This deck joins a robot's base to its column. Datum: body centre, underside z = 0, front toward -y.

- Below: four posts at (±90, -134) and (±130, 70), M5 screws from above.
- Above: a flat 3 mm sheet lies on the whole top face, held by M4 at (±100, ±95). M6 spacers stand at (±120, -25) and (±50, 120). A scanner is screwed from below, M3, 42 mm square about (0, -70).
- Cable grommets, 30 mm, at (±55, -14), with 5 mm free round them.
- Covers: M3 screws enter the rim at z = 4. Corners are 102 mm radius about (±58, ±58), with screws at 13, 45 and 77° from straight ahead, and 42, 54 and 78° from straight back. Front and side flats are 163.4 from centre and 100 wide, screws at 0 and ±42; the rear flat is at 160.

It carries up to 363 N and 30 N m from the column. Weight toward the front makes the robot tip. 30 a year.

Nearly everything here is a hole pattern in a flat outline, so it is one laser-cut aluminium plate, drilled and tapped afterwards. The rim decides the thickness. M3 threads run into the edge, and 8 mm puts them at z = 4 with 2.75 mm of metal on each side of the 2.5 mm tapping hole. That saves 21 separate brackets for the covers.

The post screws are countersunk, since a sheet lies flat on top. The spacer and scanner screws come from below and need only clearance holes. The cable holes are 40 mm, which leaves the grommets their 5 mm.

Two windows of 54 x 80 mm at (±61, -82) take about 180 g out of the front. They leave a web under the scanner and keep the rim whole. The front and side flats stand out to 163.4 mm as lands, and the rear stays at 160.

CAD program (CadQuery, mm):

```python
"""Base deck."""

from math import cos, radians, sin, tan
import cadquery as cq

FLAT = 58  # half of a flat side
CORNER_R = 102  # of the plates; the panels wrap round it
SKIN_T = 3
PLATE_HALF = FLAT + CORNER_R
PANEL_HALF = PLATE_HALF + SKIN_T  # outside of the white panels and the dome
STRIP_PLAY = 0.4
SKIN = PANEL_HALF + STRIP_PLAY  # inside of the black strips
LAND = 50  # half of the plates' lands, which fill the gap between two panels
STRIP_SCREW_X = 42
PLATE_T = 8
REAR_ANGLES, HATCH_ANGLES = (54, 78), (42,)
DECK_ANGLES = (13, 45, 77)
FRONT, RIGHT, REAR, LEFT = range(4)
POSTS = [(-90, -134), (90, -134), (-130, 70), (130, 70)]  # clear of the belts, and of the battery's way out
GAP_SPACERS = [(-120, -25), (120, -25), (-50, 120), (50, 120)]  # behind the scanner's view
LINER_SCREWS = [(sx * 100, sy * 95) for sx in (-1, 1) for sy in (-1, 1)]
RISER_X = 55
RISER_Y = -14
GROMMET_D = 30
RISERS = [(-RISER_X, RISER_Y), (RISER_X, RISER_Y)]
DECK_WINDOWS = ((54, 80), [(s * 61, -82) for s in (-1, 1)])
WINDOW_R = 15
SCANNER_Y = -70
SCANNER_HOLES = 42
PITCH = {2: 0.4, 2.5: 0.45, 3: 0.5, 4: 0.7, 5: 0.8, 6: 1}
CLEAR = {2: 2.4, 2.5: 2.9, 3: 3.4, 4: 4.5, 5: 5.5, 6: 6.6}
SINK = {5: 11.2}  # ISO 10642 head


def tapped(d, depth):
    """A blind thread, drilled three pitches deeper than it is tapped."""
    r, core = d / 2, (d - PITCH[d]) / 2
    end = depth + 3 * PITCH[d]
    return (
        cq.Workplane("XZ")
        .polyline([(0, 1), (r, 1), (r, -depth), (core, -depth), (core, -end), (0, -end - core / tan(radians(59)))])
        .close()
        .revolve(360, (0, 0, 0), (0, 1, 0))
    )


def aim(point, way):
    """A place whose z points that way."""
    return cq.Location(cq.Plane(origin=point, normal=way))


def grid(size, at=(0, 0)):
    return [(at[0] + sx * size[0] / 2, at[1] + sy * size[1] / 2) for sx in (-1, 1) for sy in (-1, 1)]


def on_side(side, x, z):
    """On a flat side of the body: x to the right as seen from outside, y up, z outward."""
    turn = cq.Location((0, 0, 0), (0, 0, 1), 90 * side)
    return turn * cq.Location((x, -SKIN, z)) * cq.Location((0, 0, 0), (1, 0, 0), 90)


def on_corners(angles, z, ends=(-1, 1)):
    """Round the corners at the front (-1) and the rear (1), z outward."""
    ways = [(sx, sy, cq.Vector(sx * sin(radians(a)), sy * cos(radians(a)), 0)) for sy in ends for sx in (-1, 1) for a in angles]
    return [aim(cq.Vector(sx * FLAT, sy * FLAT, z) + way * CORNER_R, way) for sx, sy, way in ways]


def on_lands(sides, z):
    return [on_side(side, x, z) for side in sides for x in (-STRIP_SCREW_X, 0, STRIP_SCREW_X)]


SCANNER_SCREWS = grid((SCANNER_HOLES, SCANNER_HOLES), (0, SCANNER_Y))
BASE_LANDS = (FRONT, RIGHT, LEFT)
REAR_EDGE = on_corners(REAR_ANGLES + HATCH_ANGLES, PLATE_T / 2, ends=[1])
DECK_EDGE = [*on_corners(DECK_ANGLES, PLATE_T / 2, ends=[-1]), *REAR_EDGE, *on_lands(BASE_LANDS, PLATE_T / 2)]
EDGE_TAP = 8


def rounded(width, height, r, points=((0, 0),)):
    """Blocks as thick as the plate, with rounded corners."""
    return cq.Workplane("XY").pushPoints(list(points)).rect(width, height).extrude(PLATE_T).edges("|Z").fillet(r)


# The plates of the base have no land where the hatch lies.
deck = (
    rounded(2 * PLATE_HALF, 2 * PLATE_HALF, CORNER_R)
    .union(rounded(2 * SKIN, 2 * LAND, 1))
    .union(rounded(2 * LAND, SKIN, 1, [(0, -SKIN / 2)]))
    .cut(rounded(*DECK_WINDOWS[0], WINDOW_R, DECK_WINDOWS[1]))
)

deck = (
    deck.faces(">Z")
    .workplane(origin=(0, 0, PLATE_T))
    .pushPoints(RISERS)
    .hole(GROMMET_D + 10)
    .pushPoints(GAP_SPACERS)
    .hole(CLEAR[6])
    .pushPoints(SCANNER_SCREWS)
    .hole(CLEAR[3])
    .pushPoints(LINER_SCREWS)
    .hole(4)
    .pushPoints(POSTS)
    .cskHole(CLEAR[5], SINK[5], 90)
)

tap = tapped(3, EDGE_TAP).val()
deck = deck.cut(cq.Compound.makeCompound([tap.moved(place) for place in DECK_EDGE]))

result = deck
```
